This part joins two linear guide blocks to the arm of a vertical wafer lift, and it decides whether the arm's shaft runs parallel to the rail. Take the datum at the arm's seat, on the rail's centreline, in the plane of the blocks' mounting faces: the blocks are 32 mm wide and 42 long, centred 23.5 and 71.5 mm up, each with four M3 threads 4.5 deep at 25 by 20 mm. The arm is held from below by two M5 screws, 7 mm either side of the centreline and 8.25 mm out from the blocks' faces. It brings bending of 12.5 N m out of the blocks' plane and 12 N m within it, in clean air, on 200 lifts a year.

Screws in clearance holes would leave the alignment to chance, so the plate gets a lip, 3 mm wide and 3 high, along one long side. Pushed against the sides of both blocks, it sets the direction. Seat and lip are milled together from 6061-T6, so they are true to each other.

The plate is 94 mm high and covers both blocks. It is 16.5 mm thick, which puts the arm's M5 threads in the middle of the end face. Counting only the 32 mm over the blocks, bending at their first row of screws gives 12,500/1,140 + 12,000/1,710 = 18 MPa, far below yield, so the thickness serves stiffness and thread room.

Eight 3.4 mm holes take M3 x 20 screws, which reach 3.5 mm into the blocks' 4.5 mm threads. The two M5 threads are 13 mm deep and are drilled in a jig from the end. The plate is anodised, with the threads masked.

The model, in CadQuery:

```python
"""Carriage plate. Its lip bears on the sides of both blocks, and so sets the lift shaft parallel to the rail."""

import cadquery as cq

PITCH = {2.5: 0.45, 3: 0.5, 4: 0.7, 5: 0.8, 6: 1}
TAP_DRILL = {2.5: 2.05, 3: 2.5, 4: 3.3, 5: 4.2, 6: 5}
CLEAR = {2: 2.4, 2.5: 2.7, 3: 3.4, 4: 4.5, 5: 5.5, 6: 6.6}
LONG_M5 = (5, 13)
EDGE_BREAK = 0.4
BLOCK_W = 32
BLOCK_HOLES = (25, 20)
BLOCK_Z = (294, 342)
BRACKET_Z = 275
OVERRUN = 2
BUMPER_CRUSH = 0.5
ARM_TOP = BRACKET_Z - BUMPER_CRUSH - OVERRUN
CARRIAGE_T = 16.5
CARRIAGE_H = 94
CARRIAGE_REBATE = 2
CARRIAGE_SCREW_SPAN = 14
CARRIAGE_LIP_W, CARRIAGE_LIP_H = 3, 3
CARRIAGE_Z = ARM_TOP - CARRIAGE_REBATE
FROM_FRONT = (True, False, False)


def tap(spots, d, depth):
    """Blind threads, drilled three pitches deeper."""
    thread = cq.Workplane("XY").pushPoints(spots).circle(d / 2).extrude(depth)
    core = cq.Workplane("XY").pushPoints(spots).circle(TAP_DRILL[d] / 2).extrude(depth + 3 * PITCH[d])
    return thread.union(core)


BLOCK_SCREWS = [
    (a * BLOCK_HOLES[0] / 2, z - CARRIAGE_Z + b * BLOCK_HOLES[1] / 2)
    for z in BLOCK_Z for a in (-1, 1) for b in (-1, 1)
]
CARRIAGE_SCREWS = [(a * CARRIAGE_SCREW_SPAN / 2, CARRIAGE_T / 2) for a in (-1, 1)]

plate = (
    cq.Workplane("XY", origin=(CARRIAGE_LIP_W / 2, -CARRIAGE_LIP_H, 0))
    .box(BLOCK_W + CARRIAGE_LIP_W, CARRIAGE_T + CARRIAGE_LIP_H, CARRIAGE_H, centered=FROM_FRONT)
    .faces("<Y or >Y").edges().chamfer(EDGE_BREAK)
)
plate = plate.cut(
    cq.Workplane("XY", origin=(0, -CARRIAGE_LIP_H, 0))
    .box(BLOCK_W, CARRIAGE_LIP_H, CARRIAGE_H, centered=FROM_FRONT)
)
plate = plate.cut(cq.Workplane("XZ").pushPoints(BLOCK_SCREWS).circle(CLEAR[3] / 2).extrude(-CARRIAGE_T))
plate = plate.cut(tap(CARRIAGE_SCREWS, *LONG_M5))

result = plate
```
